This cap closes the rear end of a battery tube in a flooded robot. Positions are from the cap's axis.

- Tube: 50 mm outside, with a seat 47.3 mm in bore and 11 mm deep. O-rings 44 × 2 mm are in stock.
- The tube drops sideways into a frame; behind it stands a 4 mm plate with an open slot 42.2 mm wide, in which the cap must locate.
- Two fittings enter from behind: a cable gland, M6 × 1, 4 mm inboard of centre, and a charging socket, M10 × 1.5, 13 mm outboard. Both seal on a flat face. The socket's thread is 12 mm long.
- 0.1 MPa outside at 10 m depth; before each season the tube is drawn to a vacuum, which stays in it.
- It must come out for service and not corrode beside stainless fittings in sea water.
- Demand is 80 a year.

Acetal does not corrode, takes up little water and turns cleanly, so the grooves keep their size. The cap is turned, and its two ports are drilled and tapped in a jig.

A plug 47.2 mm across and 10 mm long enters the seat. Two grooves, 44 mm at the floor and 2.65 mm wide, hold the O-rings. The gap there is (47.3 − 44) / 2 = 1.65 mm, which squeezes a 2 mm cord by 17%. The second ring backs up the first.

At 10 m, water and vacuum together push the cap inward with up to 0.2 × 1,757 mm² = 351 N, which a 2 mm flange passes to the tube's end. At the surface the vacuum still holds it, so no screws are needed.

Behind the flange a pilot, 41.8 mm across and 4 mm long, lies in the plate's slot and gives both fittings a flat face. A recess inside leaves 12 mm of thread, so the charging socket ends flush.

The part in FreeCAD (millimetres):

```python
"""Battery cap."""

import FreeCAD as App
import Part
from FreeCAD import Vector

POD_D = 50
CAP_FLANGE, CAP_PLUG, CAP_PLUG_D, CAP_RECESS_D, CAP_RECESS = 2, 10, 47.2, 39, 4
SEAL_D = 44
SEAL_W = 2.65
SEAL_Z = (1.5, 5.6)
PILOT_D = 41.8
PILOT_L = 4
BATTERY_PORT = (0, -4)
CHARGE_PORT = (0, 13)
CHARGE_D = 10


def lathe(points):
    """The half section of a round piece about Z, from (radius, height) points."""
    corners = [Vector(r, 0, z) for r, z in points]
    return Part.Face(Part.makePolygon(corners + corners[:1]))


EDGE = 0.4
CAP_L = CAP_FLANGE + CAP_PLUG
CAP_LEAD = 0.6


def cap_outside(pilot_d, pilot_l):
    """From the pilot to the plug's end; the flange's outer face is z = 0."""
    grooves = [p for z in SEAL_Z for p in ((CAP_PLUG_D / 2, CAP_FLANGE + z), (SEAL_D / 2, CAP_FLANGE + z), (SEAL_D / 2, CAP_FLANGE + z + SEAL_W), (CAP_PLUG_D / 2, CAP_FLANGE + z + SEAL_W))]
    return [(pilot_d / 2 - EDGE, -pilot_l), (pilot_d / 2, EDGE - pilot_l), (pilot_d / 2, 0), (POD_D / 2, 0), (POD_D / 2, CAP_FLANGE), (CAP_PLUG_D / 2, CAP_FLANGE), *grooves,
            (CAP_PLUG_D / 2, CAP_L - CAP_LEAD), (CAP_PLUG_D / 2 - CAP_LEAD, CAP_L)]


BATTERY_TAPS = [(BATTERY_PORT, 6), (CHARGE_PORT, CHARGE_D)]

section = lathe([(0, -PILOT_L), *cap_outside(PILOT_D, PILOT_L), (CAP_RECESS_D / 2, CAP_L), (CAP_RECESS_D / 2, CAP_L - CAP_RECESS), (0, CAP_L - CAP_RECESS)])
cap = section.revolve(Vector(0, 0, 0), Vector(0, 0, 1), 360)
for (x, y), thread in BATTERY_TAPS:
    cap = cap.cut(Part.makeCylinder(thread / 2, PILOT_L + CAP_L + 2, Vector(x, y, -PILOT_L - 1)))

result = cap
Part.show(result)
```
